A printed nylon housing on a small tracked robot can't hold ball bearings truly enough, so a sleeve bonded into it must. The housing's hole is 17.9 mm wide, with a 19.9 mm recess 1 mm deep at the motor's end. Two 6700 bearings (10 x 15 x 4 mm) sit with their inner rings 2.4 mm apart on a spacer. From the sleeve's motor end, they begin at 1.6 and 8 mm. A 14.95 mm spigot of the motor's mount enters that end by 1.4 mm and is centred there. A screw clamps the inner rings together with 600 N, none of which may pass through the balls. The track's pulley pulls sideways with 17 N, 11 mm beyond the middle of the outer bearing. Dust and water are about; 100 a year.

Pulling 17 N at 11 mm, with the bearings 6.4 mm apart, loads the outer one with 17 × 17.4/6.4 = 46 N. That is light, so what matters is that both seats are true. I turn the sleeve from aluminium 6061: the outside, shoulder and outer seat in one chucking, then the inner seat in a collet on that outside.

It is 12 mm long and 17.5 in diameter, which leaves 0.2 mm all round for glue. A 19.5 mm collar sets its depth in the housing. The seats are 14.99 mm for a light press fit.

Between them stands a shoulder, 2.2 mm long. It is 0.2 mm shorter than the inner rings' spacer, so the outer rings are never squeezed and the 600 N stays in the inner ones. It still holds the shaft both ways, with a little end play. The inner bearing goes in last, while the sleeve's other end stands on a flat plate together with both rings of the outer bearing, which are flush with it; so the pressing force passes through no balls. Pressed by both its rings, the inner bearing stops at the spacer. Its outer ring then stands 0.2 mm off the shoulder; pressed on to it, the spacer would load the balls.

The inner seat runs on to the sleeve's end, where the same bore centres the motor's spigot.

CAD program (FreeCAD, mm):

```python
"""Bearing sleeve. It is bonded into the pod housing. The shoulder between its two bearings holds the drive shaft both ways, with end play.
Z runs along the shaft from the motor toward the pulley, whose middle is at 0; the sleeve's motor end lies at -21"""

import FreeCAD as App
import Part
from FreeCAD import Vector

POD_W = 16
INNER_T, OUTER_T = 0.8, 0.6  # The plates on the track's inner and outer side
POD_FACE = POD_W / 2
CORE_FACE = POD_FACE - INNER_T
OUTER_FACE = CORE_FACE + OUTER_T
DRIVE_BEARING, DRIVE_SEAT_D = (10, 15, 4), 14.99  # 6700-2RS
SPACER_T, BEARING_GAP = 1.2, 2.4
SLEEVE_SHOULDER_L = BEARING_GAP - 0.2  # Shorter than the spacer, so that the screw clamps the inner rings only
OUTER_BEARING_Z = -OUTER_FACE - SPACER_T - DRIVE_BEARING[2]
TOWER_FACE = -21
SLEEVE_D = 17.5
SLEEVE_COLLAR = (19.5, 1)
SLEEVE_SHOULDER_D = 13.8
LEAD_IN = 0.3


def turned(profile):
    """A solid of revolution about Z through (radius, z) points."""
    points = [Vector(r, 0, z) for r, z in profile]
    face = Part.Face(Part.makePolygon(points + points[:1]))
    return face.revolve(Vector(0, 0, 0), Vector(0, 0, 1), 360)


SLEEVE_END = OUTER_BEARING_Z + DRIVE_BEARING[2]

r, seat, shoulder, (collar_d, collar_t), inner = SLEEVE_D / 2, DRIVE_SEAT_D / 2, SLEEVE_SHOULDER_D / 2, SLEEVE_COLLAR, OUTER_BEARING_Z - SLEEVE_SHOULDER_L
sleeve = turned([
    (seat + LEAD_IN, TOWER_FACE), (collar_d / 2, TOWER_FACE), (collar_d / 2, TOWER_FACE + collar_t), (r, TOWER_FACE + collar_t), (r, SLEEVE_END - LEAD_IN), (r - LEAD_IN, SLEEVE_END),
    (seat + LEAD_IN, SLEEVE_END), (seat, SLEEVE_END - LEAD_IN), (seat, OUTER_BEARING_Z), (shoulder, OUTER_BEARING_Z), (shoulder, inner), (seat, inner), (seat, TOWER_FACE + LEAD_IN),
])

result = sleeve
Part.show(result)
```
